- Keep a swinging link in its place along a pin, in the closing gear of an underwater claw.
- Pin: 20 mm in diameter, fixed in two stainless finger plates.
- The link turns on the pin on a bush 23 mm outside. Its stainless eye is 36 mm across.
- Gap to fill: 25.5 mm, from the inner face of one finger plate to the link's face.
- The claw's pull runs through pin and link. Only light side forces reach this part.
- Sea water and grit, no greasing. Four a year.

Only side forces reach the spacer, so it can be plastic. Acetal slides on stainless steel without grease, does not corrode, and keeps two stainless faces from rubbing on each other.

It is a plain ring. The length is 25.2 mm, which leaves 0.3 mm in the gap: the link stays in line but is never pinched. The bore is 20.25 mm, loose on the pin, so grit does not lock it. The outside is 28 mm. The link's bush ends at 23 mm, so the ring also bears on solid steel round the bush and cannot push it out, and it stays well inside the 36 mm eye.

It is turned from bar in two chuckings.

The model, in build123d:

```python
"""Toggle spacer."""

from build123d import *

PLATE = 12
FINGER_Z = (-43.5, 18)
LONG_SPACER = -PLATE / 2 - FINGER_Z[0] - PLATE - 0.3


def turn(*profile, place=Location(), mode=Mode.ADD):
    """Revolves a profile of (diameter, z) or (diameter, z, chamfer) about z."""
    spots, points = [Vector(p[0] / 2, 0, p[1]) for p in profile], []
    for k, (spot, given) in enumerate(zip(spots, profile)):
        beside = spots[k - 1], spots[(k + 1) % len(spots)]
        points += [spot + (other - spot).normalized() * given[2] for other in beside] if len(given) > 2 else [spot]
    revolve(Face(Wire.make_polygon(points)).moved(place), Axis.Z.located(place), mode=mode)


inside = 20.25
outside = 28
length = LONG_SPACER

with BuildPart() as sleeve:
    turn((inside, 0), (outside, 0), (outside, length), (inside, length))

result = sleeve.part
```
